- Seals the joint between an aluminium block and a painted steel deck, so that spilled salt solution cannot reach mains parts below. Light machine oil is also present.
- Datum: middle of the block's left edge; x right, y rearward.
- Block underside: 51 × 57, with a pocket open from x 6 to 47 and y -12 to 12, and the post's bore, 8.8 across at its mouth, at (15, 21.5).
- Once screwed down, the gap is 0.4.
- Deck openings: belt slot 14 × 15, corners R2, at (13, 0); post hole 6.8 at (15, 21.5); M4 clearance holes 4.5 at (16, -20), (45, -20), (26, 20) and (45, 20).
- Belt and post move and must not rub. In their openings the belt's loop takes 10 × 11, and the post is 6 in diameter.
- It is laid in place by hand.
- One per pump, 1,000 pumps a year.

Oil and salt water together point to nitrile rubber. A 0.5 mm sheet in a 0.4 mm gap is squeezed by 20 %, over a land that is 4 mm wide between the pocket and the block's right edge, and 2.6 mm at its narrowest, between the mouth of the post's bore and the rear edge.

One sheet covers the whole footprint, 51 × 57 mm, instead of separate rings round each opening. It is then a single piece to lay down, and the screws locate it. Its belt slot and four 4.5 mm screw holes repeat those of the deck. Centred on the screws, it overhangs no deck opening, and the belt has 2 mm of room on every side. The post hole is 8 mm, wider than the deck's. The post is 6 mm thick, so a 6.8 mm hole like the deck's would leave 0.4 mm a side, and the sheet can shift 0.25 mm on its M4 screws. The 0.15 mm left would be less than the 0.25 mm or so by which a die-cut hole in rubber may be out, so the rubber could rub on the post. The 8 mm hole leaves 0.75 mm after that shift. The seal loses nothing, as the block's bore is 8.8 mm wide there and would not press on the rim of a smaller hole.

All edges are straight cuts through flat sheet, so a steel-rule die makes the outline and openings in one stroke, at a tool cost that 1,000 pieces can carry.

CAD program (build123d, mm):

```python
"""Holder gasket."""

from build123d import *

M4_CLEAR = 4.5
BLOCK_D = 57
HOLDER_X = 58
HOLDER_L = 51
GASKET_T = 0.5
HOLDER_BOLTS = [(16, -20), (45, -20), (26, 20), (45, 20)]
BUSH_L = 8
BUSH_FLANGE_T = 2
PULLEY_RIM = 1
PULLEY_FACE = 11
POCKET_FROM = BUSH_L - BUSH_FLANGE_T
PULLEY_FROM = HOLDER_X + POCKET_FROM + 0.5
BELT_X = PULLEY_FROM + PULLEY_RIM + PULLEY_FACE / 2
BELT_SLOT = (14, 15, 2)
POST_AT = (15, 21.5)
POST_HOLE = 8  # wider than the deck's 6.8, so that the rubber clears the moving post

with BuildPart() as gasket:
    with BuildSketch():
        RectangleRounded(HOLDER_L, BLOCK_D, 1, align=(Align.MIN, Align.CENTER))
        with Locations((BELT_X - HOLDER_X, 0)):
            RectangleRounded(*BELT_SLOT, mode=Mode.SUBTRACT)
        with Locations(POST_AT):
            Circle(POST_HOLE / 2, mode=Mode.SUBTRACT)
        with Locations(*HOLDER_BOLTS):
            Circle(M4_CLEAR / 2, mode=Mode.SUBTRACT)
    extrude(amount=GASKET_T)

result = gasket.part
```
